Between the two centre plates of a folding quadcopter, a block at each end spaces the plates and stops two arms. The arms are cut from 7 mm phenolic sheet and slide between the same plates. From the frame's centre, M3 screws pass at (24.4, 0) and (44.5, ±14.3), and the arms pivot at (45, ±33.5). Open, an arm is locked by a screw through it and both plates, at 51.5 degrees to the x axis. At its stop, half a degree further, its tail runs inward at 52 degrees, and its side, 7.5 mm from the arm's centre line, should touch only 18 to 26 mm from the pivot. Folded, a flat on its hub lies at y ±25 from x 45 to 53; until then the hub is an 8.5 mm arc. The lower plate ends at x 51 up to y ±20, then runs out to (56.5, ±32.7). Someone may push an arm with 100 N, 148 mm out from its pivot. Yearly need: 2,000.

The block has to be exactly as thick as the arms, so it is milled from the same 7 mm phenolic sheet. Then the plates clamp both alike.

Its flanks follow the open tails at 52 degrees. Toward the pivot each flank falls away by 0.5 mm, so contact stays at the tail's end, where the lever is longest: 100 N on the arm becomes about 670 N there. The shoulders at y ±25 stop the folded hubs. They can only sit about 5.8 mm from the pivot, so the same push gives some 2,550 N on 25 mm², or about 100 MPa, which needs a test. The block's weak point lies just below. An outer edge kept 0.2 mm inside the lower plate's would leave only 6.5 mm between flank and edge at y ±20, and the push, then 2,600 N, would pass 3.1 mm off the middle: 2,600 / (6.5 × 7) × (1 + 6 × 3.1 / 6.5) makes 220 MPa, and such sheet bears only some 160 MPa edgewise. So the outer edge runs straight from shoulder to shoulder at x 53, 2 mm past the lower plate's. The stress is now highest at y ±22.5, where the block is 6.6 mm wide and the push passes 1.1 mm off the middle: 2,550 / (6.6 × 7) × (1 + 6 × 1.1 / 6.6) makes 110 MPa.

A narrow stem, 7 mm wide, reaches in between the tails to the centre screw. Three 3.2 mm holes, with lead-ins on both faces, take the screws.

The part in build123d (millimetres):

```python
"""Stop block. Spaces the centre plates. The open tails meet its flanks, the folded hubs its shoulders."""

import math
from build123d import *

ARM_T = 7  # the arms and stop blocks of a kit come from one sheet, so that they are equally thick
LEAD_IN = 0.3
M3_CLEAR = 3.2
PIVOT_X, PIVOT_Y = 45, 33.5
ARM_ANGLE = 51.5  # open arm to the body's axis; it folds by as much
OVERTRAVEL = 0.5  # degrees to the open stop, so that the lock holes always line up before it
CENTRE_SCREW_X = 24.4
ROOT_HALF = 7.5
HEEL_R = 8.5
ARM_INSIDE_R = 1.8
MID_POST = (44.5, 14.3)
BLOCK_STEM_HALF = 3.5
BLOCK_EDGE_X = 53  # 2 past the lower plate's edge, for strength below the shoulders
BLOCK_NOSE_R, BLOCK_TIP_R = 1, 0.4
BLOCK_RELIEF = 0.5  # the flank falls away toward the pivot, so that only the tail's end meets it


def pair(x, y):
    return [(x, y), (x, -y)]


def both_halves(left, *on_axis):
    return [*left, *on_axis, *[(x, -y) for x, y in reversed(left)]]


CENTRE_SCREWS = [(CENTRE_SCREW_X, 0), (-CENTRE_SCREW_X, 0)]


def rims(part, *diameters):
    """The edges of the holes of these diameters."""
    circles = part.edges().filter_by(GeomType.CIRCLE)
    return circles.filter_by(lambda e: e.is_closed and any(abs(2 * e.radius - d) < 1e-6 for d in diameters))


def near(vertices, points):
    return [vertices.sort_by_distance((x, y, 0))[0] for x, y in points]


def flank(y, back=0):
    """The point at y on the edge of the tail, or so far back from it, with the arm at its open stop."""
    angle = math.radians(ARM_ANGLE + OVERTRAVEL)
    return (PIVOT_X + (ROOT_HALF + back + (y - PIVOT_Y) * math.cos(angle)) / math.sin(angle), y)


shoulder = PIVOT_Y - HEEL_R
tip = (BLOCK_EDGE_X, shoulder)
nose, stop, throat = flank(shoulder, BLOCK_RELIEF), flank(MID_POST[1]), flank(BLOCK_STEM_HALF)
with BuildPart() as block:
    with BuildSketch() as outline:
        Polygon(*both_halves([tip, nose, stop, throat, (CENTRE_SCREW_X, BLOCK_STEM_HALF)]), align=None)
        with Locations(CENTRE_SCREWS[0]):
            Circle(BLOCK_STEM_HALF)
        fillet(near(outline.vertices(), pair(*throat)), ARM_INSIDE_R)
        fillet(near(outline.vertices(), both_halves([nose, stop])), BLOCK_NOSE_R)
        fillet(near(outline.vertices(), pair(*tip)), BLOCK_TIP_R)
    extrude(amount=ARM_T)
    with Locations(CENTRE_SCREWS[0], *pair(*MID_POST)):
        Hole(M3_CLEAR / 2)
    chamfer(rims(block, M3_CLEAR), LEAD_IN)

result = block.part
```
